The spindle joins a robot's wrist to the rotating hub in the forearm's nose, and two drive shafts pass through it. Distances in mm from the wrist centre, rearward:

- Wrist body: face at 95, 110 across, with a 68 bore reaching forward to 61, where it opens into a cored room 72 across; sixteen places on a 90 circle for M8 screws or dowels.
- Hub: face at 190, 146 across, 70 pilot bore 4.5 deep; sixteen M8 threads on a 132 circle.
- Drive shaft bearings: 55 outside x 13 from 66, and 42 outside x 7 from 160; a 42 x 7 seal from 80. Grease stays in front of the seal.
- The tilting head swings close by: stay within 112 across up to 173.
- The forearm's nose has an opening of 150 at 190, to be covered. On its top, at 196, is a zero mark for the roll axis, which needs a mate on the spindle's rim.
- Load at starts: 2,900 N m in roll and 3,400 N m in bending.
- 300 a year; IP54.

The neck can be no more than 112 mm across, so I make it 110 and use the wall for the joint. Twelve M8 screws run the length of the neck from the rear, with their heads sunk to 160. Their friction holds about 12 x 30 kN x 0.15 x 45 mm = 2,430 N m, short of 2,900, so four 10 mm dowels take the other places. Their holes must be reamed with spindle and wrist body bolted together, or the four will not all enter and share the load. Blind holes, 14 mm deep from the joint, would be out of any reamer's reach by then, so each is opened by an 11 mm drilling from the rear face down to 109, and a long reamer passes through it into both parts. On the 132 circle sixteen screws hold 4,750 N m by friction alone.

The weakest section is the neck through the counterbores and the drillings behind the dowels. At 3,400 N m it bears about 39 MPa. 42CrMo4 leaves ample margin and suits the thin walls beside the holes.

The part is turned from hollow bar, and the bearing seats are ground. A spigot with an O-ring groove fits the wrist body and keeps the grease in. The rear flange is 160 mm across, so it covers the nose's opening, and its rim stands 2 mm off the forearm so that it can turn.

The part in CadQuery (millimetres):

```python
"""Spindle. Z runs rearward from the wrist centre; -y is the top when the roll axis stands at zero."""

from math import cos, radians, sin, tan
import cadquery as cq

PILOT_PLAY = 0.06
SLIP = 0.03
CLEARANCE = {3: 3.4, 4: 4.5, 5: 5.5, 6: 6.6, 8: 9, 10: 11, 12: 13.5, 16: 17.5}
COUNTERBORE = {5: 9.5, 6: 11, 8: 14, 10: 17.5, 12: 20, 16: 26}


def polar(radius, angle):
    return radius * cos(radians(angle)), radius * sin(radians(angle))


def circle_of(diameter, count, start=0):
    return [polar(diameter / 2, start + 360 * k / count) for k in range(count)]


def witness(y, z):
    """Jig-drilled zero marks. Each axis has a pair, which tells the motor's turn after its encoder has lost count."""
    r, depth, above = 2, 1.5, 1.1
    return (
        cq.Workplane("XY", origin=(0, y, z))
        .polyline([(0, -above), (r, -above), (r, depth), (0, depth + r / tan(radians(59)))])
        .close()
        .revolve(360, (0, 0, 0), (0, 1, 0))
    )


SPIGOT_GROOVE = (3.2, 2)
BEND_MITRE_BACK = 66  # with the shim
NECK, NECK_FACE, NECK_BORE, NECK_RING_AT, NECK_HOLES = 110, 95, 68, 87, circle_of(90, 16)
NECK_DOWEL, NECK_DOWELS = (10, 24), NECK_HOLES[2::4]  # these carry the roll torque
NECK_SCREWS = [at for at in NECK_HOLES if at not in NECK_DOWELS]
B6006 = (30, 55, 13)
B6806 = (30, 42, 7)
BEND_WRIST_SEAL = (30, 42, 7)

SPINDLE_END = 190
HUB_FLANGE = 146
HUB_PILOT = (70, 4)
SPINDLE_SCREWS = circle_of(132, 16, 11.25)
SPINDLE_FLANGE, REAR_BEARING_AT, NECK_HEADS = SPINDLE_END - 14, 160, 160
BEND_SEAL_AT = BEND_MITRE_BACK + B6006[2] + 1

start, end = BEND_MITRE_BACK, SPINDLE_END + HUB_PILOT[1]
edge = 0.5

# the neck's pilot, with a groove for an O-ring
pilot = (NECK_BORE - PILOT_PLAY) / 2
groove = NECK_BORE / 2 - SPIGOT_GROOVE[1]
groove_low = NECK_RING_AT - SPIGOT_GROOVE[0] / 2
groove_high = NECK_RING_AT + SPIGOT_GROOVE[0] / 2
hub_pilot = (HUB_PILOT[0] - SLIP) / 2

outside = [
    (pilot - 0.2, start),
    (pilot, start + 0.2),
    (pilot, groove_low - 0.2),
    (pilot - 0.2, groove_low),
    (groove, groove_low),
    (groove, groove_high),
    (pilot - 0.2, groove_high),
    (pilot, groove_high + 0.2),
    (pilot, NECK_FACE),
    (NECK / 2 - edge, NECK_FACE),
    (NECK / 2, NECK_FACE + edge),
    (NECK / 2, SPINDLE_FLANGE - 3),
    (NECK / 2 + 2, SPINDLE_FLANGE),
    (78.5, SPINDLE_FLANGE),
    (80, SPINDLE_FLANGE + 1.5),
    (80, SPINDLE_END - 3.5),
    (78.5, SPINDLE_END - 2),
    (HUB_FLANGE / 2, SPINDLE_END - 2),
    (HUB_FLANGE / 2, SPINDLE_END - edge),
    (HUB_FLANGE / 2 - edge, SPINDLE_END),
    (hub_pilot, SPINDLE_END),
    (hub_pilot, end - edge),
    (hub_pilot - edge, end),
]

front_bearing, seal, rear_bearing = B6006[1] / 2, BEND_WRIST_SEAL[1] / 2, B6806[1] / 2
front_shoulder = BEND_MITRE_BACK + B6006[2]
seal_end = BEND_SEAL_AT + BEND_WRIST_SEAL[2]

inside = [
    (front_bearing + edge, start),
    (front_bearing, start + edge),
    (front_bearing, front_shoulder),
    (seal + edge, front_shoulder),
    (seal, front_shoulder + edge),
    (seal, seal_end),
    (19 + edge, seal_end),
    (19, seal_end + edge),
    (19, REAR_BEARING_AT - edge),
    (19 + edge, REAR_BEARING_AT),
    (rear_bearing, REAR_BEARING_AT),
    (rear_bearing, 185 - edge),
    (rear_bearing + edge, 185),
    (26, 185),
    (26, end - edge),
    (26 + edge, end),
]

spindle = (
    cq.Workplane("XZ")
    .polyline(outside + inside[::-1])
    .close()
    .revolve(360, (0, 0, 0), (0, 1, 0))
)

rear = cq.Workplane("XY", origin=(0, 0, SPINDLE_END))
flange_front = cq.Workplane(cq.Plane(origin=(0, 0, SPINDLE_FLANGE), xDir=(1, 0, 0), normal=(0, 0, -1)))

spindle = (
    spindle.copyWorkplane(rear)
    .pushPoints(NECK_SCREWS)
    .cboreHole(CLEARANCE[8], COUNTERBORE[8], SPINDLE_END - NECK_HEADS)
)

# open to the rear, so that a long reamer reaches through spindle and wrist body while they are bolted together
spindle = (
    spindle.copyWorkplane(rear)
    .pushPoints(NECK_DOWELS)
    .cboreHole(NECK_DOWEL[0] + SLIP, CLEARANCE[NECK_DOWEL[0]], SPINDLE_END - NECK_FACE - NECK_DOWEL[1] / 2 - 2)
)

spindle = (
    spindle.copyWorkplane(flange_front)
    .pushPoints(SPINDLE_SCREWS)
    .cboreHole(CLEARANCE[8], COUNTERBORE[8], 7)
)

result = spindle.cut(witness(-80, SPINDLE_END - 8)).cut(witness(-NECK / 2, 129))
```
